Inductive limit and home sensors on a linear axis need something to detect as the carriage goes by. The target hangs on the carriage's vertical side from two M3 screws, 20 mm apart on a level line, and the sensors look for it 30 to 45 mm below that line. The base's side lies 5.5 mm further in than the carriage's, up to 14 mm is free outwards, and the sensors' mounting slot, centred 55.5 mm below the screws, must stay clear. It carries no load, works in a dry, dusty hall, and 300 are needed a year.

Inductive sensors see steel best, so this is S355 sheet, 2.5 mm thick. The carriage's side already stands 5.5 mm outside the base, so a flat piece hangs clear without a bend, and laser cutting gives the whole shape with no tool to pay for.

It is a T. The head, 32 x 10 mm, has two 3.4 mm holes on 20 mm centres. The tongue is 20 mm wide and ends 45 mm below the holes, which fills the sensors' band and stops about 10 mm above the slot's centre. All corners are rounded to 1.5 mm so that they don't catch a sleeve or a cable. After cutting it is tumbled and zinc plated against rust.

The part in CadQuery (millimetres):

```python
"""Sensor flag. Flat; the origin lies between its two holes."""

import cadquery as cq

CLEARANCE = {3: 3.4, 4: 4.5, 5: 5.5, 6: 6.6, 8: 9}
FLAG_T, FLAG_W, FLAG_L, FLAG_HEAD_W, FLAG_HEAD_H, FLAG_R = 2.5, 20, 50, 32, 10, 1.5
FLAG_SCREW_YS = (-10, 10)

flag = (
    cq.Workplane("XY")
    .rect(FLAG_HEAD_W, FLAG_HEAD_H)
    .extrude(FLAG_T)
    .union(
        cq.Workplane("XY")
        .center(0, FLAG_HEAD_H / 2 - FLAG_L / 2)
        .rect(FLAG_W, FLAG_L)
        .extrude(FLAG_T)
    )
    .edges("|Z")
    .fillet(FLAG_R)
    .faces(">Z")
    .workplane(origin=(0, 0, 0))
    .pushPoints([(x, 0) for x in FLAG_SCREW_YS])
    .hole(CLEARANCE[3])
)

result = flag
```
